This gear takes the gearmotor's torque to the wheel that swings the patient's hand. Heights are from the gearbox's face.

The motor's shaft is 6 mm across with a flat 2.5 from its axis, and stands 13 high. The wheel has 60 teeth of module 0.8, 20 degree pressure angle, and lies 32 mm away, with its teeth from 5 to 12 mm up. A bronze bush with a bore of 10.01 mm steadies the gear's upper end, from 12.3 to 16 up. Round the shaft's foot there is a clear hole of 18.5 mm.

It turns at 7.5 rpm, both ways. The wheel sees 5 N m in normal use and up to 7.5 when its overload ring slips. It is greased once, for life. We need 600 a year.

At 32 mm centres and module 0.8 the two gears share 80 teeth, which leaves 20 here. The worst tooth force is 7.5 / 0.024 = 313 N. Over a 7 mm face, with a form factor of 0.32, that bends the tooth with about 175 MPa. 42CrMo4 as sold, at some 30 HRC, carries this without further hardening.

One turned piece makes hub, teeth and journal, 15.5 mm tall. The 13 mm hub and the 9.96 mm journal are both thinner than the teeth's 14 mm root circle, so the hob runs out freely at either end. The journal has 0.05 mm of play in the bush, which takes more than half of the tooth force off the motor's shaft.

The D-shaped bore goes right through, so it can be broached. An M3 set screw in the hub presses on the shaft's flat and only stops the pinion from climbing; the flat carries the torque.

The model, in CadQuery:

```python
"""Pinion. Its underside is z = 0, and lies 0.5 above the gearbox's face; TEETH_Z, PINION_Z and CARRIER_Z are heights above the table."""

import math
import cadquery as cq

LEAD_IN = 0.3
SLIP = 0.04
MODULE = 0.8
PINION_TEETH = 20
BACKLASH = 0.05
FACE = 7
TEETH_Z = 33
PINION_Z = 28.5
PINION_HUB_D, GRUB_Z = 13, 2.5
JOURNAL_D = 10
MOTOR_SHAFT_D = 6
MOTOR_SHAFT_FLAT = 2.5
CARRIER_Z = 15
CARRIER_T = 8
PILLAR_L = 18
CHASSIS_T = 3
DECK_Z = CARRIER_Z + CARRIER_T
CHASSIS_Z = DECK_Z + PILLAR_L
CHASSIS_TOP = CHASSIS_Z + CHASSIS_T


def sin(angle):
    return math.sin(math.radians(angle))


def cos(angle):
    return math.cos(math.radians(angle))


def teeth(count, face):
    """An involute wheel of 20 degrees, with a tooth on +x."""
    pitch = MODULE * count / 2
    base, tip, root = pitch * cos(20), pitch + MODULE, pitch - 1.25 * MODULE
    involute = lambda r: math.degrees(math.sqrt(max(r * r / base ** 2 - 1, 0)) - math.acos(min(base / r, 1)))
    half = lambda r: math.degrees((math.pi * MODULE / 2 - BACKLASH) / (2 * pitch)) + involute(pitch) - involute(r)
    start = max(base, root)
    middle = (start + tip) / 2

    def at(r, side, n):
        angle = n * 360 / count + side * half(r)
        return (r * cos(angle), r * sin(angle))

    wheel = cq.Workplane("XY").moveTo(*at(root, -1, 0))
    for k in range(count):
        wheel = (
            wheel.lineTo(*at(start, -1, k))
            .threePointArc(at(middle, -1, k), at(tip, -1, k))
            .threePointArc(at(tip, 0, k), at(tip, 1, k))
            .threePointArc(at(middle, 1, k), at(start, 1, k))
            .lineTo(*at(root, 1, k))
            .threePointArc(at(root, 0, k + 0.5), at(root, -1, (k + 1) % count))
        )
    return wheel.close().extrude(face)


def flatted(d, low, high, length):
    """A round of diameter d, cut to low and high along its x."""
    slab = cq.Workplane("XY").center((low + high) / 2, 0).rect(high - low, 2 * d).extrude(length)
    return cq.Workplane("XY").circle(d / 2).extrude(length).intersect(slab)


hub, top = TEETH_Z - PINION_Z, CHASSIS_TOP - PINION_Z
lead_in = cq.Solid.makeCone(MOTOR_SHAFT_D / 2 + LEAD_IN, 0, MOTOR_SHAFT_D / 2 + LEAD_IN)
grub = cq.Workplane("YZ", origin=(0, 0, GRUB_Z)).circle(3 / 2).extrude(PINION_HUB_D / 2)

result = (
    cq.Workplane("XY")
    .circle((JOURNAL_D - SLIP) / 2)
    .extrude(top)
    .faces(">Z")
    .edges()
    .chamfer(LEAD_IN)
    .union(teeth(PINION_TEETH, FACE).translate((0, 0, hub)))
    .union(cq.Workplane("XY").circle(PINION_HUB_D / 2).extrude(hub))
    .cut(flatted(MOTOR_SHAFT_D, -MOTOR_SHAFT_D, MOTOR_SHAFT_FLAT, top))
    .cut(cq.Workplane(obj=lead_in))
    .cut(grub)
)
```
